The drive of a prosthetic hand turns a right angle at a bevel wheel of 60 teeth, module 0.6, 20° pressure angle, profile shift −0.35 and 4 mm face; its mate has to turn five times as fast. Take the upper face of the last ball bearing as datum: the two axes cross 18.5 mm above it. The bearing's inner ring is 6 mm across and turns with the shaft, while the outer ring stands still. The shaft above is 2.98 mm thick with a flat 1.1 mm from its axis, and ends at 4.2 mm. At worst, when the hand is forced, 0.25 N m passes. The gear runs in grease for the hand's life, and 1,000 a year are wanted.

Five to one against 60 teeth gives 12. So few would be undercut, so they are shifted by +0.35, which the wheel's −0.35 matches. At the mean radius of 3.2 mm the worst torque puts 0.25 / 0.0032 = 78 N on the teeth.

Straight bevel teeth cannot be hobbed. Metal injection moulding forms teeth, bore and flat in one piece and leaves no cutting, though the mould has to be paid off over several years' hands. The mould parts at the heel, the widest end of the teeth, and the cone tapers away from there. The steel is then hardened to 50 HRC and blackened.

At the heel the teeth reach a radius of 4.4 mm and would rub on the bearing's outer ring. A hub 0.5 mm high and 5 mm across at its foot therefore stands on the inner ring alone. The bore of 3.04 mm leaves about 0.85 mm under the roots at the thin end; its flat carries the torque, with retaining compound in the gap.

CAD program (CadQuery, mm):

```python
"""Bevel pinion, upright on Z. The datum, the upper face of the last ball bearing, lies at z = 75.2."""

import math
import cadquery as cq

SECTOR_GEAR, CROSS_GEAR = (0.8, 64, -0.35), (0.8, 11, 0.35)
WHEEL_GEAR, CLUTCH_GEAR = (0.5, 48, -0.35), (0.5, 12, 0.35)
CROWN_GEAR, BEVEL_GEAR = (0.6, 60, -0.35), (0.6, 12, 0.35)
PRESSURE_ANGLE = 20
BACKLASH = 0.06  # in modules; a bevel tooth is thinned by twice this
BEVEL_FACE = 4


def pitch_r(gear):
    return gear[0] * gear[1] / 2


def polar(radius, angle, origin=(0, 0)):
    return origin[0] + radius * math.cos(math.radians(angle)), origin[1] + radius * math.sin(math.radians(angle))


FINGER_AT = (15.5, 105)
CROSS_AT = polar(pitch_r(SECTOR_GEAR) + pitch_r(CROSS_GEAR), -124, FINGER_AT)
CLUTCH_AT = polar(pitch_r(WHEEL_GEAR) + pitch_r(CLUTCH_GEAR), 115, CROSS_AT)
BEARING, BEARING_Z = (4, 10, 3), 69.2  # MR104
BEVEL_Z, BEVEL_BORE, BEVEL_HUB, BEVEL_FLAT = BEARING_Z + 2 * BEARING[2], 3, 5, 1.1
BEVEL_HEEL = CLUTCH_AT[1] - pitch_r(CROWN_GEAR)


def flank(module, teeth, shift, thin=BACKLASH, addendum=1.0, dedendum=1.25):
    """Points (radius, half angle) of an involute flank: its root, and three from the start of the involute to the tip."""
    alpha, pitch = math.radians(PRESSURE_ANGLE), module * teeth / 2
    base, root, tip = pitch * math.cos(alpha), pitch + module * (shift - dedendum), pitch + module * (shift + addendum)
    at_base = (math.pi / 2 + 2 * shift * math.tan(alpha) - thin) / teeth + math.tan(alpha) - alpha
    start = max(base, root)
    rolls = [(r, math.acos(min(1, base / r))) for r in (root, start, (start + tip) / 2, tip)]
    return [(r, math.degrees(at_base - math.tan(a) + a)) for r, a in rolls]


def bevel_tooth(gear, mate, apex):
    """Two sections of a straight bevel tooth on +X, beyond its heel and its toe; the cone's apex lies at that height."""
    cone, length = math.atan2(gear[1], mate[1]), math.hypot(pitch_r(gear), pitch_r(mate))
    side = flank(gear[0], gear[1] / math.cos(cone), gear[2], thin=2 * BACKLASH, dedendum=1.6)
    sections = []
    for size in (1.03, 0.97 - BEVEL_FACE / length):
        plane = cq.Plane(
            origin=(pitch_r(gear) * size, 0, apex - pitch_r(mate) * size),
            xDir=(math.cos(cone), 0, math.sin(cone)),
            normal=(-math.sin(cone), 0, math.cos(cone)),
        )
        centre = (-pitch_r(gear) / math.cos(cone) * size, 0)
        up, down = ([polar(r * size, way * a, centre) for r, a in side] for way in (-1, 1))
        section = (
            cq.Workplane(plane)
            .moveTo(*up[1])
            .threePointArc(up[2], up[3])
            .lineTo(*down[3])
            .threePointArc(down[2], down[1])
            .lineTo(*down[0])
            .lineTo(*up[0])
            .close()
        )
        sections.append(section.val())
    return sections


def root_cone(gear, mate):
    """Radius over depth below the apex, along a bevel gear's roots."""
    return math.tan(math.atan2(gear[1], mate[1]) - math.atan(gear[0] * (1.25 - gear[2]) / math.hypot(pitch_r(gear), pitch_r(mate))))


apex, slope, toe = CLUTCH_AT[1], root_cone(BEVEL_GEAR, CROWN_GEAR), BEVEL_HEEL + BEVEL_FACE
tooth = cq.Workplane(obj=cq.Solid.makeLoft(bevel_tooth(BEVEL_GEAR, CROWN_GEAR, apex), True)).intersect(
    cq.Workplane("XY", origin=(0, 0, BEVEL_HEEL)).circle(10).extrude(BEVEL_FACE)
)
teeth = (
    cq.Workplane("XY")
    .polarArray(0, 180 / BEVEL_GEAR[1], 360, BEVEL_GEAR[1])
    .eachpoint(lambda loc: tooth.val().moved(loc))
)
bore = (
    cq.Workplane("XY", origin=(0, 0, BEVEL_Z))
    .circle(BEVEL_BORE / 2 + 0.02)
    .extrude(10)
    .cut(cq.Workplane("XY", origin=(BEVEL_FLAT + 0.02, 0, BEVEL_Z)).box(2, 4, 10, centered=(False, True, False)))
)
pinion = (
    cq.Workplane("XZ")
    .polyline([(0, BEVEL_Z), (BEVEL_HUB / 2, BEVEL_Z), (BEVEL_HUB / 2 + 0.4, BEVEL_HEEL), ((apex - BEVEL_HEEL) * slope, BEVEL_HEEL),
               ((apex - toe) * slope, toe), (0, toe)])
    .close()
    .revolve(360, (0, 0), (0, 1))
    .union(teeth)
    .cut(bore)
)

result = pinion
```
